- Front half of a floating coupling between a piston rod and the end plate of a slide.
- Datum: rear face of the plate's web, distances forwards.
- The web is 6.5 thick, plus up to 0.025 of coating, with an open slot 12.2 wide. In front of it a recess, 18.5 wide, runs to the plate's face at 13.
- Behind the web lies a loose collar, 16 x 3 with a 6.1 bore, to be clamped between this part and the rod's end.
- The rod has an M6 thread, 11.5 deep.
- The rod must float 0.5 radially, and axially by no more than 0.1.
- Fitted from the front with a key, 4 N m.
- Pulls the plate with 165 N; at the outer stop it holds back the moving load, up to an estimated 0.7 kN.
- 6,000 a year.

The float depends on one length, the neck between two shoulders. Turning the neck, pilot and stud in one chucking holds it, and 303 stainless cuts cleanly in these numbers.

The neck is 6.6 mm long on a 6.5 mm web, so 0.1 mm is free, or 0.075 after coating. Its 11.2 mm diameter leaves 0.5 mm all round in the slot. The 16 mm head bears on both edges of the slot, and at 3 mm thick it stays about 3.4 mm below the plate's face.

Behind the neck, a 6 mm pilot centres the loose collar. The M6 stud then has about 8 mm of thread in the rod. At 4 N m it clamps with roughly 4 / (0.2 × 0.006) = 3.3 kN, far above the pull. The key fits a broached 5 mm hexagon, 4 mm deep, with a drilled space below it for the chips.

The model, in CadQuery:

```python
"""Outer bushing. Screws into the rod through the loose collar. Its neck is a little longer than the plate's web, so the rod floats. Origin: its front face; z runs rearwards to the rod, against the brief's distances."""

import math
import cadquery as cq

LEAD_IN = 0.3
WEB = 6.5
NECK_SLOT = 12.2
COLLAR_D, COLLAR_T = 16, 3
AXIAL_FLOAT, RADIAL_FLOAT = 0.1, 0.5  # the plate's coat takes 0.025 of the first
NECK_D, NECK_L = NECK_SLOT - 2 * RADIAL_FLOAT, WEB + AXIAL_FLOAT
STUD_ROOT, STUD_RELIEF = 4.6, 2  # relief of the M6 studs
BUSHING_PILOT = 2.5
BUSHING_STUD = 10
SOCKET, SOCKET_DEPTH, SOCKET_PILOT, SOCKET_ROOM = 5, 4, 5.1, 5


def stud(shoulder, length):
    """The outline of an M6 stud, from its relief at the shoulder to its tip."""
    root, tip = STUD_ROOT / 2, shoulder + length
    return [(root, shoulder), (root, shoulder + STUD_RELIEF), (3, shoulder + STUD_RELIEF), (3, tip - 3 + root), (root, tip)]


r, neck, end, c = COLLAR_D / 2, NECK_D / 2, COLLAR_T + NECK_L, LEAD_IN
pilot = end + BUSHING_PILOT
outline = [(0, 0), (r - c, 0), (r, c), (r, COLLAR_T - c), (r - c, COLLAR_T), (neck, COLLAR_T), (neck, end - c), (neck - c, end),
           (3, end), (3, pilot), *stud(pilot, BUSHING_STUD), (0, pilot + BUSHING_STUD)]

bushing = cq.Workplane("XZ").polyline(outline).close().revolve(360, (0, 0, 0), (0, 1, 0))
bushing = bushing.cut(cq.Workplane("XY").circle(SOCKET_PILOT / 2).extrude(SOCKET_ROOM))
bushing = bushing.cut(cq.Workplane("XY").polygon(6, SOCKET / math.cos(math.pi / 6)).extrude(SOCKET_DEPTH))

result = bushing
```
